One of six coil groups in a three-phase star motor, this one covers four neighbouring teeth 15° apart, with two groups in parallel per phase. Each coated tooth is 4.3 mm wide and 24.3 mm long, the slots are open from 26.6 to 34.6 mm radius with 31 mm² of room shared by two teeth, and the mouth is 1.7 mm; a tooth passes 0.175 mWb from 11 pole pairs, and the motor must give 160 rpm/V. It carries 25 A lasting and 45 A at peak in a stream of air, starts behind the core, ends in front of it, and has 10 mm of room behind; its own strands run on without a joint, from the rear end to a plug and from the front end round the end turns to the star splice, each up to about 180 mm; 3,600 are needed a year.

The speed constant sets the turns. 160 rpm/V is 0.0597 V s/rad, and dividing by 0.955 × 1.732 × 0.958 × 11 × 0.175 mWb gives 19.6. Five turns on each of four teeth, less the last half turn, make 19.5 and bring the end out at the front as asked.

The sense changes from tooth to tooth, because neighbouring teeth face nearly opposite poles. I wind all four from one length, so there are no joints; the links between teeth drop 4.2 mm behind the core. All seven strands run on for 200 mm beyond the coated core at both ends. Cut level with the end turns, at 3 mm, they would stop about 180 mm short of the farthest plug and of the star splice, and the winding could not be connected; 200 mm reaches both, and the rest is trimmed off there. The model shows these ends straight, as they are wound. When they are laid, the rear end must bend aside within the 10 mm behind the core, and the front end is led round the end turns.

The conductor is seven enamelled 0.5 mm strands, about the copper of one 1.3 mm wire. They pass the mouth as a 1.65 mm bundle and spread in the slot, filling 44 % of it with copper. At 25 A that is 18 A/mm², which depends on the air. The turns lie at 1.65 mm pitch from 27.3 mm radius outward, and are set in varnish.

The model, in build123d:

```python
"""Forward winding."""

import math
from build123d import *

STACK_H = 24
TEETH, TOOTH_W = 24, 4
COAT_T = 0.15
WIRE_D = 1.3
TURNS, TURN_PITCH, FIRST_TURN_R = 5, 1.65, 27.3
LEG_Y = TOOTH_W / 2 + COAT_T + WIRE_D / 2 + 0.02
GROUPS = 6
GROUP_TEETH = TEETH // GROUPS
LINK_DROP, LINK_BEND = 4.2, 2  # from tooth to tooth, behind the end turns
FRONT_TAIL, REAR_TAIL = 200, 200  # free ends, straight until they are laid; trimmed at the star splice and the plug


def coil_legs(sense):
    """Tooth and place of each run through a slot, in the wire's order. The sense changes from tooth to tooth; the last run ends at the front."""
    legs = []
    for tooth in range(GROUP_TEETH):
        way = -1 if tooth % 2 else 1
        for turn in range(TURNS)[::way]:
            for side in (sense * way, -sense * way):
                legs.append((tooth, Vector(FIRST_TURN_R + turn * TURN_PITCH, side * LEG_Y).rotate(Axis.Z, tooth * 360 / TEETH)))
    return legs[:-1]


def coil_path(sense):
    """The wire's centre line, as straights (two points) and bends (three)."""
    legs, z = coil_legs(sense), Vector(0, 0, 1)
    at, path = legs[0][1] - z * (COAT_T + REAR_TAIL), []
    for k, ((tooth, a), (next_tooth, b)) in enumerate(zip(legs, legs[1:])):
        out, level = (-z, -z * COAT_T) if k % 2 else (z, z * (STACK_H + COAT_T))
        if tooth == next_tooth:
            path += [(at, a + level), (a + level, (a + b) / 2 + level + out * (b - a).length / 2, b + level)]
        else:
            level, over, down = level + out * (LINK_DROP - LINK_BEND), (b - a).normalized() * LINK_BEND, out * LINK_BEND
            c, d = a + level + over, b + level - over
            path += [(at, a + level), (a + level, c + (down - over) / math.sqrt(2), c + down), (c + down, d + down), (d + down, d + (down + over) / math.sqrt(2), b + level)]
        at = b + level
    return path + [(at, legs[-1][1] + z * (STACK_H + COAT_T + FRONT_TAIL))]


sense = 1

path = coil_path(sense)
with BuildPart() as coil:
    with BuildLine():
        for points in path:
            Line(*points) if len(points) == 2 else ThreePointArc(*points)
    with BuildSketch(Plane(path[0][0])):
        Circle(WIRE_D / 2)
    sweep()

result = coil.part
```
